This panel closes the back of a field rover's electronics body and carries its controls. The body has no vents and must shed 12 W. Ten a year; sun, dust, splashes.

Datum: rover's centre y = 0, left positive; body floor z = 0. Opening 196 wide, 128 high.

| Neighbour | y, z |
|---|---|
| Corner posts, M4 | ±90, 16 and 100 |
| Stop button's housing, 56 x 50, four M3 at 46 x 40 | 16, 28 |
| Two rocker switches, hole 23 | -27 and -54, 18 |
| Cable gland M16 | 58, 16 |
| Display lead's grommet, hole 12, for 2 mm sheet | 62, 54 |
| Display bracket, two M4 | 5 and 49, 102 |

The button's contact block, 38 wide and 9.7 high, reaches through from its housing. The button is pressed with up to 50 N.

The hand on the stop button speaks for metal. The part is flat 5052 sheet, laser-cut, with every opening from one cut, then deburred and powder-coated. Heat hardly decides: the air films on the two faces resist with about 0.2 m²K/W, and 2 mm of plastic would add only 0.01.

The grommet asks for 2 mm. To check it, I take the panel as a beam 180 mm long between its screws, with only the lower half working. A 50 N press at y 16 bends it with 2.2 N m. The window leaves 44 mm of height there, so the stress is 2180 / (44 x 2² / 6) = 74 MPa, well under the 190 or so at yield. A 2 mm panel of ASA would see the same stress, and yields at about 45.

The outline is 195.6 x 127.8, which drops into the opening without filing. Behind the stop housing, a 42 x 20 window passes the contact block and its wires; the housing covers it from outside. The two switch holes keep 4 mm of metal between them.

The part in CadQuery (millimetres):

```python
"""Rear panel. Lying flat: x is the rover's y, and y the height above the ground; the body floor, the brief's z = 0, is at y = 256."""

import cadquery as cq

CLEAR = {2.5: 2.8, 3: 3.4, 4: 4.5, 5: 5.5, 6: 6.6}
RAIL_T = 2
RAIL_Y = 100
MID_Z = 256
SHEET = 2
GROMMETS = {"Can grommet": (18, 14, 3, 22, 1.5, 4), "Plate grommet": (12, 8, SHEET, 16, 2, 3), "Box grommet": (8, 5, 2.4, 11, 1.5, 4)}  # hole, bore, panel, flange, its thickness, cable
BAND_H, BAND_T = 33, 3
WALL_Y = RAIL_Y - RAIL_T
DECK_Z = MID_Z + 4 * BAND_H
REAR_SCREW_Y, REAR_SCREW_Z = 90, (272, 356)
GASKET_T = 1
WALL_TOP = DECK_Z - BAND_T - GASKET_T
STOP_AT, ROCKERS_AT, LOOM_PORT, SCREEN_PORT = (16, 284), [(-27, 274), (-54, 274)], (58, 272), (62, 310)  # y, z
HOUSING_SCREWS = (46, 40)
STOP_WINDOW = (42, 20)
ROCKER_HOLE = 23
GLAND_HOLE = 16.2
PAN_Y = 27
HANGER_PITCH = 44
HANGER_SCREW_Z = 358


def grid(pitch, at=(0, 0)):
    return [(at[0] + i * pitch[0] / 2, at[1] + j * pitch[1] / 2) for i in (-1, 1) for j in (-1, 1)]


REAR_SCREWS = [(j * REAR_SCREW_Y, z) for j in (-1, 1) for z in REAR_SCREW_Z]
HANGER_SCREWS = [(PAN_Y + j * HANGER_PITCH / 2, HANGER_SCREW_Z) for j in (-1, 1)]

stop_window = (
    cq.Workplane("XY")
    .box(*STOP_WINDOW, SHEET, centered=(True, True, False))
    .edges("|Z")
    .fillet(3)
    .translate((*STOP_AT, 0))
)

panel = (
    cq.Workplane("XY")
    .box(2 * (WALL_Y - 0.2), WALL_TOP - MID_Z - 0.2, SHEET, centered=(True, False, False))
    .translate((0, MID_Z + 0.2, 0))
    .edges("|Z")
    .fillet(2)
    .cut(stop_window)
)
panel = (
    panel.pushPoints(REAR_SCREWS + HANGER_SCREWS)
    .circle(CLEAR[4] / 2)
    .cutBlind(SHEET)
    .pushPoints(grid(HOUSING_SCREWS, STOP_AT))
    .circle(CLEAR[3] / 2)
    .cutBlind(SHEET)
    .pushPoints(ROCKERS_AT)
    .circle(ROCKER_HOLE / 2)
    .cutBlind(SHEET)
    .pushPoints([LOOM_PORT])
    .circle(GLAND_HOLE / 2)
    .cutBlind(SHEET)
    .pushPoints([SCREEN_PORT])
    .circle(GROMMETS["Plate grommet"][0] / 2)
    .cutBlind(SHEET)
)

result = panel
```
